The moving half of a chest freezer's lid hinge links the lid to the pivot and to a balancing spring. Datum: the pivot axis at the hinge's centre, lid shut; x sideways, y back, z up, in mm.

- Lid's rear edge: a flat face at y -28, from z -10 to 38, with M5 threads at (±9, 1) and (±9, 22).
- Fixed hinge base: 39 wide over its cheeks at the pivot, with a 0.5 spring washer on each side.
- Pivot pin: 8 across.
- Second 8 mm pin: at y 11.6, z 12.4. A spring rod pulls its middle with 892 N when the lid is shut.
- The lid stops at 80°, when the second pin lands on the base. A push on the lid then loads that pin with 1.5 kN through this part.
- The hinge cover's opening is 48 wide.
- Two per freezer: 200,000 a year.

Both pins need support on each side of the base, so the wing is a U: a web on the lid and two cheeks that straddle the base. It is stamped and folded from 2 mm galvanised steel.

The cheeks are 40.2 mm apart inside, which leaves 0.6 mm a side for the 0.5 mm washers. Outside they measure 44.2 mm and pass the cover's opening.

The worst load on a cheek is 750 N, which bears on 8 × 2 mm of hole edge at 47 MPa. The holes are 8.2 mm, so the pins turn freely. Between the two holes 8.8 mm of metal remains, and at least 3.5 mm to the nearest edge.

The web is 45 mm high and stays within the lid's edge. Four 5.5 mm holes take the M5 screws. Above the second pin the cheeks slope back to the web, and their free corners are rounded to 8 mm.

The part in CadQuery (millimetres):

```python
"""Hinge wing."""

from math import cos, radians, sin
import cadquery as cq

PIVOT_OUT = 28
HINGE_T = 2
WING_W = 44.2
PIN_D = 8
PLAY = 0.2
CRANK, CRANK_SHUT = 17, 47  # spring pin: radius, and degrees above the rear
WING_THREAD, WING_SCREWS = 5, [(x, z) for x in (-9, 9) for z in (22, 1)]
CLEAR = {2.9: 3.2, 4: 4.5, 4.2: 4.5, 4.8: 5.2, 5: 5.5}


def spring_pin(opening):
    """Where the spring pin stands from the pivot, (y, z)."""
    return CRANK * cos(radians(CRANK_SHUT - opening)), CRANK * sin(radians(CRANK_SHUT - opening))


def hinge_channel(width, cheek, rounds):
    """A web on the wall, with holes, and two cheeks of the given outline."""
    outside = (
        cq.Workplane("XY", origin=(0, -PIVOT_OUT, -150))
        .box(width, PIVOT_OUT + 40, 200, centered=(True, False, False))
        .edges("|Z and <Y")
        .fillet(2 * HINGE_T)
    )
    inside = (
        cq.Workplane("XY", origin=(0, HINGE_T - PIVOT_OUT, -150))
        .box(width - 2 * HINGE_T, PIVOT_OUT + 40 - HINGE_T, 200, centered=(True, False, False))
        .edges("|Z and <Y")
        .fillet(HINGE_T)
    )
    holes = (
        cq.Workplane("XZ", origin=(0, -PIVOT_OUT, 0))
        .pushPoints(rounds)
        .circle(CLEAR[WING_THREAD] / 2)
        .extrude(-HINGE_T)
    )
    return outside.cut(inside).intersect(cheek).cut(holes)


y, z = spring_pin(0)
pins = (
    cq.Workplane("YZ")
    .pushPoints([(0, 0), (y, z)])
    .circle((PIN_D + PLAY) / 2)
    .extrude(WING_W, both=True)
)
cheek = (
    cq.Workplane("YZ")
    .polyline([(-PIVOT_OUT, -9), (y - 2, -9), (y + 11, z + 5), (-18, 36), (-PIVOT_OUT, 36)])
    .close()
    .extrude(WING_W, both=True)
    .edges("|X")
    .filter(lambda e: e.Center().y > -20)
    .fillet(8)
    .cut(pins)
)

result = hinge_channel(WING_W, cheek, WING_SCREWS)
```
